Our SF6 tank has six inspection windows, four in the lid and two in the front wall. The wall is only 6 mm steel and warps when welded, so each window needs a solid seat on its outer face. Please design it.

From the centre of the port:
- Hole in the tank wall: 65 mm, to be kept open for the view.
- Window: a flat clear plate, 18 mm thick, with three 11 mm holes on a 111 mm circle. It is held by M10 x 30 bolts.
- Seal: an O-ring of 75 mm bore and 4 mm cord, between window and seat. The window stays plain.
- On the front wall a stiffening rib passes 67 mm to one side; one bolt hole points straight up.

Pressure inside is up to 1.03 bar. The gas must stay in for years, outdoors, from -30 to +40 °C. We build 720 of these a year.

The thread needs more depth than a 6 mm wall has, and the seal groove would leave only 2.9 mm of that wall. The seat is therefore 14.5 mm thick: the M10 x 30 bolts pass the 18 mm window and go 12 mm into it, with 2.5 mm left before they would bottom.

The groove is 3.1 mm deep, so the 4 mm cord is squeezed by 22%. Its outer wall is at 83 mm, the ring's own outside diameter. Gas pressure pushes the ring outward, and there it already lies against metal. The 5.4 mm width leaves the rubber room to spread.

Pressure lifts the window with 0.103 x π/4 x 83² = 560 N, under 190 N a bolt. Three lobes put metal round the bolts only, and the part reaches 63 mm sideways, clear of the rib.

I mill it from 304 plate and weld it gas-tight to the wall. The gas-tight seam must run round the 65 mm hole: the bolt holes go right through the seat, and gas that crept under it would escape along their threads. Stainless needs no paint in the groove, where rust would open a leak.

CAD program (CadQuery, mm):

```python
"""Port seat for one window. z = 0 lies on the tank wall's outer face; on the front wall, x points up."""

from math import cos, radians, sin
import cadquery as cq

PORT_HOLE = 65
PORT_CIRCLE = 111
PORT_SEAT = 14.5
PORT_SEAL, PORT_GROOVE = (75, 4), (5.4, 3.1)  # O-ring; width and depth of its groove


def polar(r, angle):
    return r * cos(radians(angle)), r * sin(radians(angle))


def port_bolts():
    return [polar(PORT_CIRCLE / 2, a) for a in (0, 120, 240)]


def port_flange(hole=11):
    """The three-cornered outline of a window and its seat."""
    flange = cq.Sketch()
    for a in (0, 120, 240):
        flange = flange.arc(polar(74, a), polar(50, a + 60), polar(74, a + 120))
    return (
        flange.assemble()
        .vertices()
        .fillet(13)
        .reset()
        .push(port_bolts())
        .circle(hole / 2, mode="s")
        .reset()
    )


outer, (width, depth) = PORT_SEAL[0] + 2 * PORT_SEAL[1], PORT_GROOVE

groove = (
    cq.Workplane("XY", origin=(0, 0, PORT_SEAT - depth))
    .circle(outer / 2)
    .circle(outer / 2 - width)
    .extrude(depth)
)

seat = (
    cq.Workplane("XY")
    .placeSketch(port_flange(10).circle(PORT_HOLE / 2, mode="s"))
    .extrude(PORT_SEAT)
    .cut(groove)
)

result = seat
```
